We need the cross member for the frame of a desktop engraver. It spans the 300 mm between two side members and is held at each end by corner brackets. Each bracket has 28 mm legs, an M5 screw 16 mm from the corner and a locating tab 5.8 mm wide and 1.2 mm high.

Two of the four lie on the desk, with their top face 20 mm up, and carry rod supports, a motor and a bearing. The other two tie the gantry and carry a circuit board. All of these fix with M5 screws at places set during assembly, on any of the four long faces. The nuts are 10 mm long, 5.8 mm wide and 3.1 mm thick, with a 1.3 mm neck.

Worst load: the 5.4 kg machine is lifted by the middle of one beam. Dry room, dust. 12,000 a year.

Screws that can go anywhere on four faces ask for a slot along each face, and a constant section is what extrusion gives. I choose aluminium 6063-T6, 20 x 20 mm, sawn to 300.

Each slot is 6.2 mm wide, so the 5.8 mm nut and the bracket's tab both enter. Behind a 1.6 mm lip it opens to 11 mm, where the 10 mm nut can turn across and bear on both lips. The slot is 6.1 mm deep. Diagonal webs of 1.5 mm join the corners to a core with a 4.2 mm bore.

Lifting gives 53 N x 300 / 4 = 4 N m at the middle. The outer lips alone, 22 mm² at top and bottom and 9.2 mm from the centre, give a second moment of 3,700 mm⁴. The stress is then about 11 MPa, which is low for this alloy. The slot mouths are rounded by 0.4 mm.

CAD program (build123d, mm):

```python
"""Beam."""

import math
from build123d import *

PROFILE = 20
PROFILE_CORNER = 1.5
PROFILE_BORE = 4.2
SLOT_W = 6.2
SLOT_LIP = 1.6
SLOT_DEPTH = 6.1
SLOT_ROOM = 11
SLOT_WEB = 1.5
BEAM_L = 300
PROFILE_EDGE = 0.4


def both_sides(half):
    return [*half, *[(-u, v) for u, v in reversed(half)]]


def profile_section():
    face, web = PROFILE / 2, SLOT_WEB / math.sqrt(2)
    floor = face - SLOT_DEPTH
    slot = both_sides([(SLOT_W / 2, face), (SLOT_W / 2, face - SLOT_LIP), (SLOT_ROOM / 2, face - SLOT_LIP), (SLOT_ROOM / 2, SLOT_ROOM / 2 + web), (floor - web, floor)])
    with BuildSketch() as section:
        RectangleRounded(PROFILE, PROFILE, PROFILE_CORNER)
        with PolarLocations(0, 4):
            Polygon(*slot[::-1], align=None, mode=Mode.SUBTRACT)
        fillet([v for v in section.vertices() if abs(min(abs(v.X), abs(v.Y)) - SLOT_W / 2) < 1e-3 and max(abs(v.X), abs(v.Y)) > face - 1e-3], PROFILE_EDGE)
        Circle(PROFILE_BORE / 2, mode=Mode.SUBTRACT)
    return section.sketch


length = BEAM_L

with BuildPart() as profile:
    extrude(profile_section(), amount=length)

result = profile.part
```
